To lock a drone's folding arm open, a person pushes a hand lever that tightens a sprung link to 900 N and then stays shut by itself, without a catch. The lever turns on a 7.94 mm steel pin, 23.2 mm long; take its axis as datum. The link runs from the middle of the pin toward the frame; its springs, 12 mm across, and a screw head reach 13.1 mm from the pin on the far side. The arm offers two concave seats of 12.5 mm radius, 12.4 mm from the pin on the frame's side, each 6 to 12.4 mm from the link's centreline. Along the other way lies the arm's round barrel, 46 mm in diameter, parallel to the link with its axis 37 mm from the pin; the shut lever may rest on it. Gloves, mud, sun and spray are normal. Make 4,000 a year.

An eccentric cam does both jobs: it tightens the link and, past dead centre, lets the link hold it shut. The cam has a 10 mm radius and a throw of 2.4 mm, and rests 18° past centre. The 900 N then closes it with 900 x 2.4 x sin 18° = 0.67 N m. A heel lands on the barrel and stops it there.

Before friction, tightening takes at most 900 x 2.4 = 2.2 N m. Friction of 0.2 at the cam and the pin adds 0.2 x 900 x (10 + 4) = 2.5 N m. Together that is 4.7 N m, or 78 N at 60 mm, which a gloved hand can press, so a 68 mm handle is enough.

Two cheeks, 4.9 mm thick, straddle the springs through a 13 mm channel and press on the arm's seats. They bear on the pin at 900 / (2 x 4.9 x 8) = 11 MPa, which PA6-GF30 carries. The handle is an open channel with a 3 mm back, so it moulds in one draw. The pin hole runs across that draw; it is drilled and reamed to 8 mm.

The part in build123d (millimetres):

```python
"""Lock lever. An eccentric cam with a handle; its pin is Z."""

from math import cos, radians, sin
from build123d import *

Z = Vector(0, 0, 1)
CUT, COMMON = Mode.SUBTRACT, Mode.INTERSECT
DRAFT = 1


def shape(points, plane=Plane.XY, radius=0, inset=0):
    """A closed outline, with round corners or moved inward if asked."""
    with BuildSketch() as sketch:
        area = sum(a[0] * b[1] - b[0] * a[1] for a, b in zip(points, [*points[1:], points[0]]))
        Polygon(*(points if area > 0 else points[::-1]), align=None)
        if inset:
            offset(amount=-inset, kind=Kind.INTERSECTION)
        if radius:
            fillet(sketch.vertices(), radius)
    return plane * sketch.sketch


def rect(u0, u1, v0, v1):
    return [(u0, v0), (u1, v0), (u1, v1), (u0, v1)]


def polar(r, angle):
    return r * cos(radians(angle)), r * sin(radians(angle))


def side(y):
    """The plane at y whose outlines are (x, z); it looks toward -y."""
    return Plane.XZ.offset(-y)


def prism(outline, plane, length, taper=0, mode=Mode.ADD):
    """An outline raised from a plane with draft; a negative length goes the other way."""
    with BuildPart() as raised:
        extrude(outline, abs(length), taper=taper)
        if length < 0:
            mirror(about=Plane.XY, mode=Mode.REPLACE)
    add(plane * raised.part, mode=mode)


def lens(outline, plane, length, taper=DRAFT, mode=Mode.ADD):
    """An outline raised both ways from a parting plane."""
    with BuildPart() as raised:
        extrude(outline, length, taper=taper)
        mirror(about=Plane.XY)
    add(plane * raised.part, mode=mode)


def hole(at, along, d, depth, **more):
    return dict(at=tuple(at), along=tuple(along), d=d, depth=depth, **more)


def drill(holes):
    for h in holes:
        r, mouth = h.get("ream", h["d"]) / 2, h.get("tap", h.get("ream", h["d"])) / 2
        profile = [(0, 0), (mouth, 0)]
        if "countersink" in h:
            profile[1:] = [(h["countersink"] / 2, 0), (mouth, h["countersink"] / 2 - mouth)]
        if "tap" in h:
            profile += [(mouth, h["tap_depth"]), (r, h["tap_depth"])]
        profile += [(r, h["depth"]), (0, h["depth"] + 0.6 * r)]
        place = Plane(h["at"], z_dir=h["along"])
        revolve(place * shape(profile, Plane.XZ), Axis(h["at"], h["along"]), mode=CUT)


PIN_D = 8
CAM_R, CAM_THROW, CAM_PAST = 10, 2.4, 18  # past dead centre the 900 N press the lever shut with 670 N mm
CAM_AT = polar(CAM_THROW, 180 - CAM_PAST)  # the cam's middle lies past dead centre
LEVER_HALF = 11.6
LEVER_L, LEVER_SLOT, LEVER_BACK, SHUT_OFF = 68, 13, 14.5, 3
LEVER_MID = side(CAM_AT[1])
LEVER_HOLES = [hole((0, 0, LEVER_HALF), -Z, 7.8, 2 * LEVER_HALF + 3, ream=PIN_D)]
LEVER_HEEL = -15.1  # it stops on the arm's barrel


def lever_room():
    """The channel between the lever's cheeks, open toward the arm and at both ends."""
    with BuildPart() as part:
        for length, taper in ((42, -DRAFT), (-12, SHUT_OFF)):
            prism(shape(rect(-40, LEVER_L + 40, -LEVER_SLOT / 2, LEVER_SLOT / 2)), LEVER_MID, length, taper)
        extrude(shape([(LEVER_BACK + 0.8, 4.6), (LEVER_L + 50, 4.6), (LEVER_L + 50, 20), (LEVER_BACK, 20)]), 20, both=True, mode=CUT)
    return part.part


drilled = True

with BuildSketch() as plan:
    with Locations(CAM_AT):
        Circle(CAM_R)
    add(shape([(0, -8.5), (22, -7), (26, LEVER_HEEL), (33, LEVER_HEEL), (38, -6), (LEVER_L - 1, -3), (LEVER_L, CAM_AT[1]), (LEVER_L - 0.4, 7.6), (12, 7.6), (0, 9.5)]))
with BuildPart() as part:
    extrude(plan.sketch, LEVER_HALF, both=True)
    lens(shape(rect(-30, LEVER_L + 10, -LEVER_HALF + 0.2, LEVER_HALF - 0.2)), LEVER_MID, 20, 0.6, COMMON)
    add(lever_room(), mode=CUT)
    if drilled:
        drill(LEVER_HOLES)

result = part.part
```
